- Lets sea water in and out of a buoyancy cylinder inside a sealed hull, and fixes the cylinder's cap to the hull tube.
- Datum: a 20 mm flat seat on the tube's outside, 0.8 mm below the skin. Depths from there: an 11.5 mm hole through the 2.2 mm wall; a 10.6 mm hole through the plastic shoe that fills the gap between wall and cap, down to 3.7 mm; the cap's M10x1 thread from 3.7 to 11.6 mm; an 8 mm smooth bore from 14.2 to 21.9 mm, with a lead-in, which opens into the cylinder's passage.
- No water may reach the space between tube and cap, from outside or from the bore.
- Flow 10 mL/s either way; pressure 5 bar. Grit over 0.3 mm must stay out.
- It is undone whenever the hull tube comes off, with a spanner.
- 10 a year.

One hollow screw does all of it. It is turned from 316, since it lives in sea water and is often undone.

Two seals guard the gap between tube and cap. Under the 19 mm head a collar of 12.5 mm centres a bonded seal on the tube. Near the tip, a groove of 5.5 mm diameter holds a 1.5 mm O-ring in the 8 mm bore: 1.25 mm of room, a 17 per cent squeeze. Between them an 11.3 mm pilot centres the screw in the tube's hole and ends within the wall.

The 3 mm bore passes 10 mL/s at 1.4 m/s, which costs next to no pressure. A recess in the head takes a pressed-in mesh disc of 10 mm.

Tightened to 4 N m, the screw pulls with about 2 kN, or 39 MPa at the thread's relief groove. Two flats of 17 mm stand clear of the hull for the spanner.

The part in build123d (millimetres):

```python
"""Water port. A hollow screw, M10 x 1, tightened to 4 N m; the underside of its head lies at x = 0.

x runs into the hull. The bonded seal is 1.5 thick, so the tube's seat, from which the brief counts depths, lies at x = 1.5.
"""

from build123d import *

PORT_HEAD_T = 2.5
PORT_HOLE_D = 11.5
PORT_FLATS = 17
PORT_GROOVE_X, PORT_GROOVE_W, PORT_THREAD_X = 18.3, 2.1, (5.2, 11.5)  # from the underside of the port's head
ALONG = (Align.MIN, Align.CENTER, Align.CENTER)


def outline(*points, plane=Plane.XY):
    """A closed sketch through points; a third number makes the edge up to that point an arc of that radius (clockwise if positive)."""
    with BuildSketch(plane) as sketch:
        with BuildLine():
            for a, b in zip(points, points[1:] + points[:1]):
                RadiusArc(a[:2], b[:2], b[2]) if len(b) > 2 else Line(a[:2], b[:2])
        make_face()
    return sketch.sketch


def groove(x, width, r):
    """The corners of a groove in an outer face, between two points at the land's radius; r: (land, root)."""
    return (x, r[0]), (x, r[1]), (x + width, r[1]), (x + width, r[0])


face, pilot, (start, end), tip = -PORT_HEAD_T, PORT_HOLE_D / 2 - 0.1, PORT_THREAD_X, PORT_GROOVE_X + 2 * PORT_GROOVE_W
with BuildPart() as port:
    head = (face, 4.96), (face, 9), (face + 0.5, 9.5), (0, 9.5), (0, 6.25), (1.2, 6.25)  # the collar centres the bonded seal
    neck = (1.2, pilot), (start - 2.6, pilot), (start - 2, 5), (start - 2, 4.3), (start, 4.3)  # the pilot centres the screw in the tube's hole
    stem = (start, 5), (end, 5), (end + 1, 3.95), *groove(PORT_GROOVE_X, PORT_GROOVE_W, (3.95, 2.75)), (tip - 0.5, 3.95), (tip, 3.6)
    revolve(outline(*head, *neck, *stem, (tip, 1.5), (face + 2, 1.5), (face + 2, 4), (face + 1, 4), (face + 1, 4.96)), Axis.X)
    with Locations(*((face, side * (PORT_FLATS / 2 + 2), 0) for side in (-1, 1))):
        Box(PORT_HEAD_T, 4, 20, align=ALONG, mode=Mode.SUBTRACT)

result = port.part
```
